The user sets a spray gun's paint flow by limiting how far the needle can move back. This part is the stop, and it also backs the needle's return spring. Datum is the rear face of the brass bush it screws into; the bush has a 9.2 mm mouth for 4 mm, then an M9×0.75 thread to 15.5 mm deep. With the needle shut, its 2.4 mm tail ends 8.2 mm behind the datum. Flow must be adjustable from 3.3 mm of stroke to none. The spring is 5.5 mm outside and needs its rear seat 11.5 mm behind the datum at full flow, where it pushes with 15 to 20 N. A hard squeeze drives the needle against the stop with 315 N. Bare fingers turn it, sometimes wet with thinner. Make 50,000 a year.

Stop and spring seat can be one surface: the floor of a 6 mm bore, 23 mm deep, that takes the 5.5 mm spring with the needle's tail inside it. Screwing the knob in by 3.3 mm, about 4.4 turns, brings the floor to the tail and shuts off the paint. The spring's push keeps the thread from drifting.

The thread is 9.5 mm long, followed by a 2 mm relief. That width matters: with the flow shut, the plain shank behind it is still 0.7 mm short of the bush's thread. The relief is also the weakest section, 7.8 mm outside and 6 mm inside; 315 N gives 16 MPa.

The head is 15 mm in diameter with 18 shallow flutes for wet fingers. It is turned from brass bar and chrome plated.

The model, in FreeCAD:

```python
"""Paint knob. z = 0 is the front end of its shank and z runs back to the head; at full flow the bush's rear face is at z = 11.5."""

import math

import FreeCAD as App
import Part
from FreeCAD import Vector

KNOB_THREAD = (9, 0.75)
KNOB_D, KNOB_FLUTES = 15, 18
KNOB_BORE = 6
KNOB_DEPTH = 23
FLUTE_D = 2.5
FLUTE_DEPTH = 0.5


def relief(thread):
    return round(thread[0] - 1.5 * thread[1] - 0.1, 1)


def undercut(thread, start, end):
    """A thread's relief: (diameter, start, end)."""
    return relief(thread), start, end


def step(d, start, end):
    """A plain length of a profile."""
    return [(d, start), (d, end)]


KNOB_HEAD, KNOB_LENGTH, KNOB_THREAD_END = 20.5, 26.8, 9.5
KNOB_RELIEF = undercut(KNOB_THREAD, KNOB_THREAD_END, KNOB_THREAD_END + 2)  # so wide that the needle shuts before the plain shank meets the bush's thread
KNOB = [(7.9, 0), *step(KNOB_THREAD[0], 0.55, KNOB_THREAD_END), *step(*KNOB_RELIEF), *step(KNOB_THREAD[0], KNOB_RELIEF[2], KNOB_HEAD),
        (KNOB_D - 1.2, KNOB_HEAD), *step(KNOB_D, KNOB_HEAD + 0.6, KNOB_LENGTH - 0.8), (KNOB_D - 1.6, KNOB_LENGTH)]


def turned(profile):
    """A solid of revolution about z."""
    points = [(0, profile[0][1]), *[(d / 2, z) for d, z in profile], (0, profile[-1][1])]
    wire = Part.makePolygon([Vector(x, 0, z) for x, z in points + points[:1]])
    return Part.Face(wire).revolve(Vector(0, 0, 0), Vector(0, 0, 1), 360)


def flute_circle(d):
    return d / 2 + FLUTE_D / 2 - FLUTE_DEPTH


bore = Part.makeCylinder(KNOB_BORE / 2, KNOB_DEPTH)
flutes = []
for i in range(KNOB_FLUTES):
    angle = 2 * math.pi * i / KNOB_FLUTES
    r = flute_circle(KNOB_D)
    flutes.append(Part.makeCylinder(FLUTE_D / 2, KNOB_LENGTH + 1, Vector(r * math.cos(angle), r * math.sin(angle), 0)))

knob = turned(KNOB).cut(bore).cut(flutes)

result = knob
Part.show(result)
```
